A glider's thin plastic pod is cut open on top for the battery hatch, and needs a stiffener along each side wall: 120 a year, one shape for both sides.

Datum: x from the centreline, y aft from the wing's leading edge, z up from the belly. The stiffener starts on the firewall's rear face at y = -252, passes through a former at -7 to -1 and ends in another at 107 to 110. It must not stand above the hatch sill, whose lowest point is about z = 52. At z = 52 the wall's inside is at x = 19.2, 23.3, 27.6, 27.7 and 26.9 for y = -252, -200, -100, -25 and 110. Above mid-height the wall leans inward.

From y = -212 on, batteries and straps reach x = 18. From -125 on, the power leads beside them reach 21, and from -32 on, boards, leads and a hose reach almost 23. Expect 165 N on the nose, shared by the pair, and a thrower's grip of 50 N a side under the wing.

This is a long, flat strip with one curved edge, so it is laser-cut from 6 mm plywood, which also bonds well to formers and wall. It is 362 mm long and lies flat from z = 46 to 52, level with the sill's lowest point.

The outer edge follows the wall with 0.2 mm for glue at the top corner. That corner comes closest, because the wall leans inward; thickened epoxy fills the wedge below it. The inner edge steps round batteries, leads and boards, which leaves a width of about 3.7 to 6.5 mm.

Half of the nose load, 82 N, on the narrowest 22 mm2 gives 3.7 MPa of direct compression. Bending comes on top, and there the bonded wall works together with the strip. The grip bends it most: 50 N spread over the 108 mm between the formers gives 50 x 108 / 8 = 675 N mm. On the strip alone, 4 mm wide and 6 mm high, that is 42 MPa, about all that birch plywood bears, so the epoxy must join it to the wall without a gap there. The part is flat and has no handed detail, so turning it over gives the other side.

The model, in build123d:

```python
"""Longeron, for the side where x is positive. x and y count from the brief's datum; the underside is at z = 0 here, and at z = 46 in the pod."""

import math
from bisect import bisect
from functools import cache
from build123d import *

POD = [  # y, belly, top, half width, fullness of the upper half (2 is an ellipse)
    (-264, 17, 63, 21, 2.7), (-200, 7, 72, 25.5, 2.6), (-150, 2, 79, 28, 2.4), (-90, 0, 85, 29.5, 2.2), (-25, 0, 87.5, 29.5, 2),
    (25, 0, 87, 29, 2), (100, 2, 85, 28.5, 2.6), (160, 10, 81, 25.5, 2.7), (210, 22, 70.5, 20.5, 2.7), (260, 30, 69.5, 17, 2.6),
    (380, 34.5, 69, 13.5, 2.5), (540, 40.5, 69, 10.5, 2.5), (660, 45, 69, 9, 2.5), (811, 48, 68, 8.5, 2.5),
]
BELLY_FULLNESS = 2.7
SHELL_WALL = 1.2
DRAFT = 2
PLY = 3
LONGERON_Z, LONGERON_T = 46, 6  # backs the canopy's sill against a blow on the nose, and the wall where the launcher grips it
LONGERON_BOND = 0.2  # at its top edge; thickened epoxy fills the wedge below, where the wall leans away
LONGERON_INSIDE = [(-252, 13.5), (-212, 18.3), (-170, 18.5), (-125, 21.3), (-50, 21.3), (-32, 23)]  # y, half width left free; it runs on straight to the mid former
MID_FORMER_Y = 107


def tan(degrees):
    return math.tan(math.radians(degrees))


@cache
def pod_row(y):
    """Belly, top, half width and fullness at y, on curves through POD that never overshoot."""
    k = min(max(bisect([row[0] for row in POD], y) - 1, 0), len(POD) - 2)
    step = POD[k + 1][0] - POD[k][0]
    t, row = (y - POD[k][0]) / step, []
    for column in (1, 2, 3, 4):
        rates = [(b[column] - a[column]) / (b[0] - a[0]) for a, b in zip(POD, POD[1:])]
        slopes = [rates[0], *(2 * p * q / (p + q) if p * q > 0 else 0 for p, q in zip(rates, rates[1:])), rates[-1]]
        row.append((1 + 2 * t) * (1 - t) ** 2 * POD[k][column] + t * (1 - t) ** 2 * step * slopes[k]
                   + t * t * (3 - 2 * t) * POD[k + 1][column] + t * t * (t - 1) * step * slopes[k + 1])
    return row


def pod_point(y, angle, inset=0):
    """(x, z) on the pod's section, at an angle from the top toward +X. The halves lean in from the seam by their draft."""
    belly, top, half, fullness = pod_row(y)
    across, up = math.sin(math.radians(angle)), math.cos(math.radians(angle))
    power = 2 / (fullness if up > 0 else BELLY_FULLNESS)
    x = (half - inset) * math.copysign(abs(across) ** power, across)
    high = (top - belly) / 2 - inset - abs(x) * tan(DRAFT)
    return x, (top + belly) / 2 + high * math.copysign(abs(up) ** power, up)


def longeron_edge(y):
    """The longeron's outer edge: the wall's inside at the longeron's top, less the glue."""
    return max(x for x, z in (pod_point(y, angle / 10, SHELL_WALL + LONGERON_BOND) for angle in range(900)) if z >= LONGERON_Z + LONGERON_T)


front, rear, count = LONGERON_INSIDE[0][0], MID_FORMER_Y + PLY, 24
inside = [(x, y) for y, x in (*LONGERON_INSIDE, (rear, LONGERON_INSIDE[-1][1]))]
with BuildPart() as longeron:
    with BuildSketch():
        with BuildLine():
            wall = Spline(*[(longeron_edge(y), y) for y in (front + (rear - front) * k / count for k in range(count + 1))])
            Polyline(wall @ 0, *inside, wall @ 1)
        make_face()
    extrude(amount=LONGERON_T, dir=(0, 0, 1))

result = longeron.part
```
